The door end of a wheeled welder's cabinet, 420 mm wide and 498 high, ties floor pan to deck, carries door and side panels, and lets the laser source and chiller fittings through. Seen from outside, from its lower edge's middle, the centres are: source, body 88x440, M6 screws 76.2x465.1 apart, (115, 249); thermostat cutout 71x29, (-125, 443); 41.9 mm filler, (-65, 350); 32 mm drain valve, (-115, 191); level gauge 26x106, (-10, 323); pump passage 156x120, (-65, 92), its cover's M4 screws 198x110 apart; door catch, M6, (171, 293) and (171, 323). Hinges take M5 screws on the left side, 10.5 in, 63, 103, 374 and 414 up; M6 pan threads lie 16 up, at 0, ±195 and on the sides 20 and 58 in; deck threads 482 up, 82 in; 6 mm panel pins with 12 heads 98 and 408 up, 65 in, lifting 10; 400 a year.

Source, pump and chiller fittings pass through this wall, so the openings come first and the sheet between them has to stay wide enough. I use 1.5 mm DC01, laser-cut and folded to a channel. Its 100 mm returns are corner posts and take the hinges, the deck and the panels' keyholes.

The source's opening is 90 x 442 mm, 1 mm clear all round the body. Its screws lie 11.5 mm beyond the opening's ends, in solid sheet.

The pump's opening is 180 x 128 mm, which is 24 mm wider and 8 mm higher than the pump. A strip of 45 mm remains between it and the source's opening, and 15 mm under the drain's 40 mm hole.

The gauge's window, 30 x 110 mm, leaves 2 mm round the gauge, which can therefore come out forward. The filler has 2 mm round it too, so the wall doesn't load its pipe.

The pump's cover and the door's catch screw into clinch nuts, as the sheet is too thin to tap. Powder coat follows, with the screw seats masked.

The part in FreeCAD (millimetres):

```python
"""Front wall, seen from outside: x runs to the right from its middle, and its outer face is on z = 0.
y is the height over the ground, so the wall's lower edge is at y = 72."""

from math import sqrt
import FreeCAD as App
import Part
from FreeCAD import Vector

WALL = 1.5
CLEAR = {2.5: 2.9, 3: 3.4, 4: 4.5, 5: 5.5, 6: 6.6}
CLINCH = {4: (5.4, 7.9, 2), 5: (6.4, 8.7, 2), 6: (8.7, 11, 4)}  # hole, body, height
HALF_L, HALF_W = 430, 210
BASE_Z = 72
DECK_Z = 570
POST_W = 100
BASE_SCREW_Z, BASE_SCREW_X, BASE_SCREW_Y = 88, (372, 410), (-195, 0, 195)
DECK_SCREW_Z, DECK_SCREW_X = 554, 348
PIN_X, PIN_Z, PIN_NECK, PIN_HEAD, PIN_PLAY, PANEL_LIFT = 365, (170, 480), 6, 12, 1.6, 10
DOOR_GAP = 3
HINGE_X = HALF_L + DOOR_GAP / 2
HINGE_Z = (155, 466)
HINGE_HOLES = (24, 40)
DOOR_LATCH = (155, 380)
KEEPER_SCREWS = [(DOOR_LATCH[0] + 16, DOOR_LATCH[1] + z) for z in (-15, 15)]
LASER, LASER_Y, LASER_Z = (460, 88, 440), 115, 321
RACK_HOLES = (76.2, 465.1)
TANK_Y = -65
FILLER_AT, GAUGE_AT, GAUGE_PITCH, DRAIN_AT = (-65, 422), (-10, 395), 76, (-115, 263)
THERMOSTAT_AT = (-125, 515)
THERMOSTAT_CUTOUT = (71, 29)
HATCH_AT = (TANK_Y, 164)
HATCH = (180, 128)
HATCH_HOLES = (198, 110)


def corners(pitch, at=(0, 0)):
    return [(at[0] + i * pitch[0] / 2, at[1] + j * pitch[1] / 2) for i, j in ((-1, -1), (1, -1), (1, 1), (-1, 1))]


RACK_SCREWS = corners(RACK_HOLES, (LASER_Y, LASER_Z))
HATCH_SCREWS = corners(HATCH_HOLES, HATCH_AT)
HINGE_SCREW_Z = [z + side * HINGE_HOLES[1] / 2 for z in HINGE_Z for side in (-1, 1)]
POST_HINGE_X = HINGE_X - HINGE_HOLES[0] / 2


def pierce(d, at, x=None):
    """Round holes through the front sheet at (x, y), or through the post at x at (y, z)."""
    if x is None:
        return [Part.makeCylinder(d / 2, 6, Vector(u, v, -3)) for u, v in at]
    return [Part.makeCylinder(d / 2, 6, Vector(x - 3, u, v), Vector(1, 0, 0)) for u, v in at]


def window(size, at, r=1):
    """A rectangle with corner radius r through the front sheet."""
    box = Part.makeBox(size[0], size[1], 6, Vector(at[0] - size[0] / 2, at[1] - size[1] / 2, -3))
    return box.makeFillet(r, [e for e in box.Edges if e.BoundBox.ZLength > 1])


def keyhole(x, y, z):
    """A round hole for the pin's head, with a slot down to its neck, through the post at x."""
    x -= 3
    head_r, neck_r = (PIN_HEAD + PIN_PLAY) / 2, (PIN_NECK + PIN_PLAY) / 2
    head_y, neck_y = y + PANEL_LIFT, y + PIN_PLAY / 2
    meet_y = head_y - sqrt(head_r ** 2 - neck_r ** 2)
    a, b = Vector(x, meet_y, z - neck_r), Vector(x, meet_y, z + neck_r)
    c, d = Vector(x, neck_y, z + neck_r), Vector(x, neck_y, z - neck_r)
    wire = Part.Wire([
        Part.Arc(a, Vector(x, head_y + head_r, z), b).toShape(),
        Part.LineSegment(b, c).toShape(),
        Part.Arc(c, Vector(x, neck_y - neck_r, z), d).toShape(),
        Part.LineSegment(d, a).toShape(),
    ])
    return Part.Face(wire).extrude(Vector(6, 0, 0))


def block(half_w, top, r):
    """A block from the posts' free edges up to top, with its two long top edges rounded."""
    box = Part.makeBox(2 * half_w, DECK_Z - BASE_Z, POST_W + top, Vector(-half_w, BASE_Z, -POST_W))
    edges = [e for e in box.Edges
             if abs(e.CenterOfMass.z - top) < 1e-4 and abs(abs(e.CenterOfMass.x) - half_w) < 1e-4]
    return box.makeFillet(r, edges)


def end_wall():
    """A wall whose two returns are the corner posts, with keyholes for the side panels."""
    wall = block(HALF_W, 0, 2 * WALL).cut(block(HALF_W - WALL, -WALL, WALL))
    holes = pierce(CLEAR[6], [(y, BASE_SCREW_Z) for y in BASE_SCREW_Y])
    for side in (-1, 1):
        post = side * HALF_W
        holes += pierce(CLEAR[6], [(BASE_SCREW_Z, x - HALF_L) for x in BASE_SCREW_X] + [(DECK_SCREW_Z, DECK_SCREW_X - HALF_L)], post)
        holes += [keyhole(post, z, PIN_X - HALF_L) for z in PIN_Z]
    return wall.cut(holes)


holes = [window((LASER[1] + 2, LASER[2] + 2), (LASER_Y, LASER_Z))]
holes += pierce(CLEAR[6], RACK_SCREWS)
holes += pierce(CLINCH[6][0], KEEPER_SCREWS)
holes.append(window(THERMOSTAT_CUTOUT, THERMOSTAT_AT, 0.3))
holes += pierce(46, [FILLER_AT])
holes += pierce(40, [DRAIN_AT])
holes.append(window((30, GAUGE_PITCH + 34), GAUGE_AT, 12))
holes.append(window(HATCH, HATCH_AT, 6))
holes += pierce(CLINCH[4][0], HATCH_SCREWS)
holes += pierce(CLEAR[5], [(z, POST_HINGE_X - HALF_L) for z in HINGE_SCREW_Z], -HALF_W)

result = end_wall().cut(holes).removeSplitter()
Part.show(result)
```
